This piece holds a gear reducer and its servo motor on one axis in a pedestal's wall. Depths run backward from the reducer's seat.

- Reducer: pilot 208 mm, 11 long, with an O-ring; flange 244; twelve M10 on a 226 circle, from 15° in steps of 30°.
- Motor: seat 35 mm back; flange 204 with an O-ring in its face, spigot 110; four M8 on a 186 circle at 45°, 135° and so on. A second motor uses a 145 circle at the same angles.
- Wall: bore 246, rear face 22 mm back, spot-faced to 280. Twelve M8 × 35 come through 19 mm of it on a 262 circle, at the reducer bolts' angles; an 8 mm dowel stands at 0°.
- Goes in through an opening 280 × 287.
- Motor pinion within 0.06 mm of the reducer's axis.
- Peak torque 2,695 N m.
- Grease is fed from the motor's side and must not leak.
- 200 a year.

Centring the pinion decides how this is made. The boss, the reducer's seat and 208 recess and the motor's 110 bore are turned in one chucking, from a flame-cut S235 ring. The 245.8 boss only guides in the wall, so errors in the weldment don't reach the gears. The motor's face can only be turned from the back, in a second chucking. The pinion reaches 117 mm ahead of it, so 0.1 mm out of parallel across the 204 flange would use up nearly the whole 0.06. The face must therefore be parallel to the reducer's seat within 0.02 mm, which shifts the pinion by 0.01.

Torque passes by friction. Twelve M8 at 35 N m clamp with 263 kN, and at 0.15 and 131 mm radius they hold 5.2 kN m, nearly twice the peak.

The rim is 276 mm across, so it passes the opening. A recess in the back sinks the motor by 23 mm. Between motor and reducer stands a 23 mm web, thick enough for blind M8 threads with 5 mm of steel beyond the drill, so no grease escapes along a screw.

Grease enters from a nipple hole in the back, crosses the web by a drilling from the rim, and comes out in the reducer's recess. The drilling's mouth in the rim is plugged. A second motor that has no O-ring in its face needs flange sealant there.

The part in FreeCAD (millimetres):

```python
"""Motor adapter. z runs along the axis toward the reducer; z = 0 is the wall's front face, and the reducer's seat lies at z = 3."""

import math
import FreeCAD as App
import Part
from FreeCAD import Vector

LOOSE_FIT = 0.2
LEAD_IN = 1
SKIM = 1  # milled off a plate where it seats
TAP_ROOM = 3  # a blind hole is drilled this much deeper than its thread
PITCH = {5: 0.8, 6: 1, 8: 1.25, 10: 1.5, 12: 1.75, 16: 2}


def polar(radius, angle):
    return radius * math.cos(math.radians(angle)), radius * math.sin(math.radians(angle))


SEAT_T = 20
SMALL_DOWEL, SMALL_DOWEL_L = 8, 20
SMALL_DOWEL_GRIP = SMALL_DOWEL - 0.01  # N7, where such a dowel stays for good
REDUCER_PILOT = 208
REDUCER_BACK = -8
REDUCER_SEAT = 3
CASE_BOLTS = [polar(113, 15 + 30 * k) for k in range(12)]
ADAPTER_D, ADAPTER_BACK = 276, -55
ADAPTER_SEAT, ADAPTER_FLOOR = SKIM - SEAT_T, REDUCER_BACK - 1
ADAPTER_BOSS = 246
ADAPTER_SCREWS, ADAPTER_DOWEL_AT = [polar(131, 15 + 30 * k) for k in range(12)], polar(131, 0)
CASE_THREAD, ADAPTER_THREAD, MOTOR_THREAD = 22, 19, 15  # all are blind
GREASE_WAY, GREASE_PORT, GREASE_THREAD = 7, 5, 11  # M8 x 1 at the mouths
INLET_ANGLE, INLET_RADIUS, INLET_Z = 240, 92, -26.5
INLET_AT, NIPPLE_AT = polar(INLET_RADIUS, INLET_ANGLE), polar(118, INLET_ANGLE)  # a grease gun reaches the nipple through the opening
MOTOR_FACE = -32
MOTOR_SPIGOT = 110
MOTOR_BOLTS = [polar(93, 45 + 90 * k) for k in range(4)]
SQUARE_MOTOR_BOLTS = [polar(145 / 2, 45 + 90 * k) for k in range(4)]  # the adapter also takes a standard 130 frame servo, with the same spigot and shaft


def bore(part, points, d, start, end):
    """The part with holes along z."""
    return part.cut([Part.makeCylinder(d / 2, end - start, Vector(x, y, start)) for x, y in points])


def blind_thread(part, points, d, start, depth, way=1):
    """A thread from z = start upward (way 1) or downward (-1), with its core hole beyond."""
    part = bore(part, points, d, *sorted((start, start + way * depth)))
    return bore(part, points, d - PITCH[d], *sorted((start, start + way * (depth + TAP_ROOM))))


def grease_way(part, angle, radius, z, length):
    """A cross drilling from a rim, with the thread for its plug."""
    mouth = Vector(*polar(radius, angle), z)
    inward = Vector(*polar(-1, angle), 0)
    part = part.cut(Part.makeCylinder(GREASE_WAY / 2, length + GREASE_WAY / 2, mouth, inward))
    return part.cut(Part.makeCylinder(8 / 2, GREASE_THREAD, mouth, inward))


def half_section(points):
    """The face of a turned piece, from its (radius, z) corners."""
    corners = [Vector(r, 0, z) for r, z in points]
    return Part.Face(Part.makePolygon(corners + corners[:1]))


rim, boss, recess, seat, c = ADAPTER_D / 2, (ADAPTER_BOSS - LOOSE_FIT) / 2, REDUCER_PILOT / 2, MOTOR_SPIGOT / 2, LEAD_IN
adapter = half_section([
    (seat, ADAPTER_FLOOR), (recess, ADAPTER_FLOOR), (recess, REDUCER_SEAT - c), (recess + c, REDUCER_SEAT), (boss - c, REDUCER_SEAT),
    (boss, REDUCER_SEAT - c), (boss, ADAPTER_SEAT), (rim - c, ADAPTER_SEAT), (rim, ADAPTER_SEAT - c), (rim, ADAPTER_BACK + c), (rim - c, ADAPTER_BACK),
    (recess + c, ADAPTER_BACK), (recess, ADAPTER_BACK + c), (recess, MOTOR_FACE), (seat + c, MOTOR_FACE), (seat, MOTOR_FACE + c)
]).revolve(Vector(0, 0, 0), Vector(0, 0, 1), 360)
adapter = blind_thread(adapter, CASE_BOLTS, 10, REDUCER_SEAT, CASE_THREAD, -1)
adapter = blind_thread(adapter, ADAPTER_SCREWS, 8, ADAPTER_SEAT, ADAPTER_THREAD, -1)
adapter = blind_thread(adapter, MOTOR_BOLTS + SQUARE_MOTOR_BOLTS, 8, MOTOR_FACE, MOTOR_THREAD)
adapter = bore(adapter, [ADAPTER_DOWEL_AT], SMALL_DOWEL_GRIP, ADAPTER_SEAT - SMALL_DOWEL_L / 2 - 1, ADAPTER_SEAT)
adapter = grease_way(adapter, INLET_ANGLE, rim, INLET_Z, rim - INLET_RADIUS)
adapter = bore(adapter, [INLET_AT], GREASE_PORT, INLET_Z, ADAPTER_FLOOR)
adapter = bore(adapter, [NIPPLE_AT], GREASE_WAY, ADAPTER_BACK, INLET_Z)
adapter = bore(adapter, [NIPPLE_AT], 8, ADAPTER_BACK, ADAPTER_BACK + GREASE_THREAD)

result = adapter.removeSplitter()
Part.show(result)
```
